The front of a floor robot rests on one small swivelling roller. Design the piece that carries the roller. Datum: the swivel axis and the floor, mm.
- Roller: barrel-shaped, 20 across, 22 long; axis 6 behind the swivel, z 10; it turns on a 3 x 28 steel pin, whose last 2.4 at one end has a knurl that stands 0.2 over its diameter.
- Stem: steel, 4 across, head 6.4 x 1.4 at its lower end. It is fixed in this piece and turns in the chassis, where a clip in its groove, above the socket's boss, holds it up.
- Chassis socket: radius 25 at its mouth, narrowing by 0.3; roof z 29, with a 0.8 washer under it.
- Load: 67 N upward at the roller when someone leans on the robot.
- It swivels endlessly through hair, grit and water, and rides over rug edges.
- Keep 5 or more above the floor.
- Yearly need: 50,000.

Hair is what stops small casters, so I close the fork into a dome that nearly fills its socket. At the shoulder its radius is 23.3, and the gap to the socket is between 1 and 2. Below z 13.5 the dome slopes in to z 6, so a rug edge slides under it.

Acetal needs no grease against the washer and takes up little water. Moulding gives the dome a wall of 1.9 and two solid cheeks round the roller. Side pins in the mould form the hole for the axle.

Each cheek is 2.4 thick, so 67 N presses the pin with 33.5 / (3 x 2.4) = 4.7 MPa. The pin's hole is 2.96, a light press on the plain part; the knurl bites into one cheek and keeps the pin from creeping out. The roller has 0.6 free at each end.

The stem is pressed into 6.2 of bore, 3.94 across, through the bridge and a boss 8.4 wide. Its head sits under the bridge and its clip above the chassis's boss, so the fork cannot drop off when the robot is lifted. An upward load goes from the boss through the washer into the socket's roof.

The model, in FreeCAD:

```python
"""Caster fork."""

from math import radians, tan
import FreeCAD as App
import Part
from FreeCAD import Vector

DRAFT = 1.0
LEAST_DRAFT = 0.6
SOCKET_R = 25
SOCKET_Z = 29
CASTER_TRAIL, CASTER_R, CASTER_W, FORK_Z0, FORK_SHOULDER_Z, FORK_Z1, STEM_D, CASTER_PIN_D = 6, 10, 22, 6, 13.5, 24, 4, 3


def rect(x0, x1, y0, y1, r, z):
    """A wire at height z, with its corners rounded."""
    up = Vector(0, 0, 1)
    return Part.Wire([
        Part.makeLine(Vector(x0 + r, y0, z), Vector(x1 - r, y0, z)),
        Part.makeCircle(r, Vector(x1 - r, y0 + r, z), up, 270, 360),
        Part.makeLine(Vector(x1, y0 + r, z), Vector(x1, y1 - r, z)),
        Part.makeCircle(r, Vector(x1 - r, y1 - r, z), up, 0, 90),
        Part.makeLine(Vector(x1 - r, y1, z), Vector(x0 + r, y1, z)),
        Part.makeCircle(r, Vector(x0 + r, y1 - r, z), up, 90, 180),
        Part.makeLine(Vector(x0, y1 - r, z), Vector(x0, y0 + r, z)),
        Part.makeCircle(r, Vector(x0 + r, y0 + r, z), up, 180, 270),
    ])


def disc(r, y, z):
    return Part.Wire([Part.makeCircle(r, Vector(0, y, z))])


def drafted(x0, x1, y0, y1, r, z0, z1, taper=DRAFT):
    """A rounded block from z0 to z1; it narrows toward z1."""
    d = abs(z1 - z0) * tan(radians(taper))
    return Part.makeLoft([rect(x0, x1, y0, y1, r, z0), rect(x0 + d, x1 - d, y0 + d, y1 - d, r - d, z1)], True, True)


def peg(d, z0, z1, taper=LEAST_DRAFT):
    """A drafted boss or cored hole, d across at its tip z1."""
    root = d / 2 + abs(z1 - z0) * tan(radians(taper))
    low, high = (root, d / 2) if z1 > z0 else (d / 2, root)
    return Part.makeCone(low, high, abs(z1 - z0), Vector(0, 0, min(z0, z1)))


def seat(mouth, floor, d):
    """A bore with a lead-in, d across."""
    way = 1 if floor > mouth else -1
    profile = [(0, mouth), (d / 2 + 0.3, mouth), (d / 2, mouth + 0.4 * way), (d / 2, floor), (0, floor), (0, mouth)]
    face = Part.Face(Part.makePolygon([Vector(r, 0, z) for r, z in profile]))
    return face.revolve(Vector(0, 0, 0), Vector(0, 0, 1), 360)


def bowl(inset):
    shoulder_z = FORK_SHOULDER_Z + inset * 0.5
    shoulder_r = SOCKET_R - 1.7 - inset
    lower = Part.makeLoft([
        disc(18.6 - inset * 0.7, -4 + inset / 4, FORK_Z0 + inset * 0.9),
        disc(shoulder_r, 0, shoulder_z),
    ], True, True)
    return lower, peg(2 * shoulder_r, FORK_Z1, shoulder_z, DRAFT)


FORK_BOSS_Z, BRIDGE_Z = SOCKET_Z - 0.8, FORK_Z1 - 2

cheek = CASTER_W / 2 + 3
lower, upper = bowl(0)
fork = lower.fuse(upper).removeSplitter()
for hollow in bowl(1.9):
    fork = fork.cut(hollow)

fork = fork.fuse(drafted(-cheek, cheek, -CASTER_TRAIL - 4, 7.2, 1.5, FORK_Z0 + 1, FORK_Z1)).removeSplitter()

fork_gap = drafted(-CASTER_W / 2 - 0.6, CASTER_W / 2 + 0.6, -CASTER_TRAIL - CASTER_R - 0.4, 5.4, 2,
                   FORK_Z0, BRIDGE_Z, LEAST_DRAFT)
fork = fork.cut(fork_gap)

fork = fork.fuse(peg(8.4, FORK_Z1, FORK_BOSS_Z)).removeSplitter()
fork = fork.cut(seat(BRIDGE_Z, FORK_BOSS_Z, STEM_D - 0.06))
fork = fork.cut(Part.makeCylinder((CASTER_PIN_D - 0.04) / 2, 50, Vector(-25, -CASTER_TRAIL, CASTER_R), Vector(1, 0, 0)))

result = fork.removeSplitter()
Part.show(result)
```
